The robot's rubber tracks run round pneumatic tyres by friction and must not walk off sideways. We want small guides on the belt's inside, in pairs, left and right of its middle, at every cleat: 4,800 a year.

Measure from the track's middle line. The tyre is 100 mm wide and the belt 122 mm. Each guide is held by two screws that come through cleat and belt at 14.5 and 43.5 mm. Their M6 thread stands 5 mm out of the belt, and a shoulder seats on the guide. No screw tip may touch the tyre, which rolls over the guides.

At the end wheels the belt bends to a radius of about 156 mm, and the guides must follow. When the robot turns on the spot, allow 500 N sideways from the tyre on one guide. Mud, water and grit are normal.

At this number the guide should come from bar with as few cuts as possible. An aluminium angle has the right section: one leg lies under the tyre, the other stands beside it. It is sawn to 20 mm lengths, tapped twice and tumbled.

The flat leg is 6 mm thick, so a 5 mm thread ends 1 mm below the surface that the tyre rolls on. It runs from 3 to 58 mm off the middle. The upright leg's inner face is then at 52 mm, 2 mm clear of the tyre.

The upright stands 29 mm above the flat leg. With 500 N at its very top, the root sees 500 x 29 / 120 mm3 = 121 MPa, and the flat leg at the outer screw hole at most 500 x 32 / 84 mm3 = 190 MPa. 6061-T6 yields at about 275.

Being only 20 mm long in the running direction, the guide departs from the belt's curve by about 0.3 mm, which the rubber takes up.

CAD program (build123d, mm):

```python
"""Track guide. A length of angle, its corner at the origin."""

import math
from build123d import *

RIGHT = (0, 0, 1)
GUIDE_T, GUIDE_W, GUIDE_SPAN, GUIDE_H = 6, 20, (3, 58), 35  # guides inside the belt
TRACK_SCREW_PITCH = 29
TRACK_SCREWS = [(k - 1.5) * TRACK_SCREW_PITCH for k in range(4)]


def outline(points, plane=Plane.XY):
    """A face through corners (x, y) or (x, y, radius)."""
    with BuildSketch(plane) as sketch:
        with BuildLine():
            ends = []
            for before, corner, after in zip(points[-1:] + points[:-1], points, points[1:] + points[:1]):
                p, radius = Vector(*corner[:2]), corner[2] if len(corner) > 2 else 0
                a, b = (Vector(*before[:2]) - p).normalized(), (Vector(*after[:2]) - p).normalized()
                half = math.radians(a.get_angle(b)) / 2
                ends.append((p + a * radius / math.tan(half), p + b * radius / math.tan(half)))
                if radius:
                    ThreePointArc(ends[-1][0], p + (a + b).normalized() * radius * (1 / math.sin(half) - 1), ends[-1][1])
            for (_, a), (b, _) in zip(ends, ends[1:] + ends[:1]):
                if (a - b).length > 1e-6:
                    Line(a, b)
        make_face()
    return sketch.sketch


def drill(points, way, d, depth, mouth=0):
    """Holes from points along way; mouth is the diameter of a 90 degree countersink or lead-in."""
    with Locations(*[Plane(origin=p, z_dir=way) for p in points]):
        Cylinder(d / 2, depth, align=(Align.CENTER, Align.CENTER, Align.MIN), mode=Mode.SUBTRACT)
        if mouth:
            Cone(mouth / 2, d / 2, (mouth - d) / 2, align=(Align.CENTER, Align.CENTER, Align.MIN), mode=Mode.SUBTRACT)


length = GUIDE_SPAN[1] - GUIDE_SPAN[0]
with BuildPart() as guide:
    extrude(outline([(0, 0), (length, 0), (length, GUIDE_T), (GUIDE_T, GUIDE_T), (GUIDE_T, GUIDE_H), (0, GUIDE_H)], Plane.XZ), GUIDE_W / 2, both=True)
    drill([(GUIDE_SPAN[1] - x, 0) for x in TRACK_SCREWS[2:]], RIGHT, 6, GUIDE_T)

result = guide.part
```
